- Lets one wheel of a toy turn forward freely and locks it in reverse, so that the toy swings round it.
- Datum: the wheel's axis; x rearward, z up, y outward from the gear's inner face, mm.
- Wheel gear: acetal, 30 teeth, module 0.5, tip Ø15.6, root Ø13.35, y 0–2.8. Going forward, its rear side moves up.
- Pivot: two open-topped slots 2.2 wide, for a centre at x 15, z −0.5. They span y −1.0 to 0.2 and y 2.4 to 3.6.
- A fixed plate above, y −0.1 to 1.4, has its lower edge 2.0 over the pivot's centre. Forward of x 15.6 it slopes up, to 5.7 over that centre at x 9.2.
- Reverse load: about 8 mN m on the wheel, so 1 N at the teeth.
- Forward drag must be next to nothing; 0.2 s is available to engage. Runs dry.
- 100,000 a year.

A spring would press on the teeth all the time and cost torque, so this click works by weight alone. It weighs about 0.06 g. Falling the full tooth depth of 1.1 mm takes sqrt(2 × 0.0011 / 9.81) = 15 ms, far less than the 0.2 s available.

The arm is 9.5 mm long and 1.8 mm deep, and rises 25° to reach the upper rear of the gear. Forward, the teeth move away from the pivot and the nose trails over them. In reverse they push towards the pivot. The arm then stands 36° off the direction of the teeth's travel, more than the flanks' pressure angle of about 20°, so the load pulls the nose deeper instead of throwing it out.

The 1.8 mm width leaves 0.2 mm on each side between the slots. Trunnions of 2 mm are moulded on. PA6 suits dry running against the acetal gear, and one small injection moulding needs no pin.

CAD program (CadQuery, mm):

```python
"""Backstop, drawn with its arm level. The origin is on the pivot's axis at the arm's outer face; x points rearward, y up and z inward. Its nose points to -x. It meets the teeth at 36 degrees, against their 19, so that a wheel turning backward draws it in"""

from math import radians, tan
import cadquery as cq

THIN_WALL = 1.2
ROOT_R = 0.4
SHAFT_D = 2
BACKSTOP_Y = (22.6, 24.4)  # from the toy's middle; the gear's inner face is at 22.2
BACKSTOP_L = 9.5
BACKSTOP_H = 1.8
BACKSTOP_RAKE = 15
BACKSTOP_PLAY = 0.2


width, trunnion = BACKSTOP_Y[1] - BACKSTOP_Y[0], BACKSTOP_PLAY + THIN_WALL
click = (
    cq.Workplane("XY")
    .polyline([(0, 0), (0, BACKSTOP_H), (BACKSTOP_H * tan(radians(BACKSTOP_RAKE)) - BACKSTOP_L, BACKSTOP_H), (-BACKSTOP_L, 0)])
    .close()
    .extrude(width)
    .faces("<X")
    .edges("|Z")
    .fillet(0.15)
    .union(cq.Workplane("XY").circle(BACKSTOP_H).extrude(width))
    .edges(cq.selectors.NearestToPointSelector((-BACKSTOP_H, 0, width / 2)))
    .fillet(2 * ROOT_R)
)
shaft = (
    cq.Workplane("XY", origin=(0, 0, -trunnion))
    .circle(SHAFT_D / 2)
    .extrude(width + 2 * trunnion)
    .faces("<Z or >Z")
    .edges()
    .chamfer(0.2)
)

result = click.union(shaft)
```
